- Links a servo's arm to an aileron's horn under a model aeroplane's wing, pushing and pulling.
- Datum: the arm's hole, in the arm's mid-plane. The hole is 2.06 in diameter and the arm 1.6 thick.
- The horn's pivot is 115.1 away, in the same plane. A bought stopper turns there; its 2.05 cross hole lies 5 to one side of the plane, and its body is 6 in diameter. It grips the rod anywhere along its length.
- A stalled servo pushes with 13 N. Arm and horn swing 20° each way.
- The rod must stay in the arm without a separate clip.
- Wet grass and mud; 12,000 a year.

The two holes nearly settle the diameter: 2 mm wire runs with 0.06 mm play in the arm and 0.05 mm in the stopper. Stainless spring steel 301 stands the damp and stays straight. As a pin-ended strut 115 mm long it buckles at π² × 190,000 × 0.785 / 115² = 111 N, over eight times the servo's push.

A Z-bend holds it in the arm. Spring wire wants an inside radius of about 1.5 diameters, so the bends have 3 mm inside, or 4 mm at the wire's centre. The crossing is 10 mm long. The bends use 8 mm of it and leave 2 mm straight for the 1.6 mm arm. This also puts the long leg 5 mm to the side, in line with the stopper's hole.

The short tail keeps 4 mm of straight wire. At the other end the rod runs about 7 mm past the stopper's axis, which leaves length for trimming the aileron's neutral position.

The part in CadQuery (millimetres):

```python
"""Aileron pushrod."""

import math
import cadquery as cq

AILERON_SERVO = (-115, 4.8)  # ahead of and above the hinge
WIRE_D = 2
WIRE_R = 4
Z_BEND = 5
Z_TAIL = 8
ROD_OVER = 7


def pushrod_path(servo):
    """From the tail of the Z-bend, through the servo arm, to past the stopper."""
    return (
        cq.Workplane("XY")
        .moveTo(-Z_BEND, -Z_TAIL)
        .lineTo(-Z_BEND, -WIRE_R)
        .tangentArcPoint((-Z_BEND + WIRE_R, 0), relative=False)
        .lineTo(Z_BEND - WIRE_R, 0)
        .tangentArcPoint((Z_BEND, WIRE_R), relative=False)
        .lineTo(Z_BEND, round(math.hypot(*servo)) + ROD_OVER)
    )


servo = AILERON_SERVO

wire = (
    cq.Workplane("XZ", origin=(-Z_BEND, -Z_TAIL, 0))
    .circle(WIRE_D / 2)
    .sweep(pushrod_path(servo))
)

result = wire
```
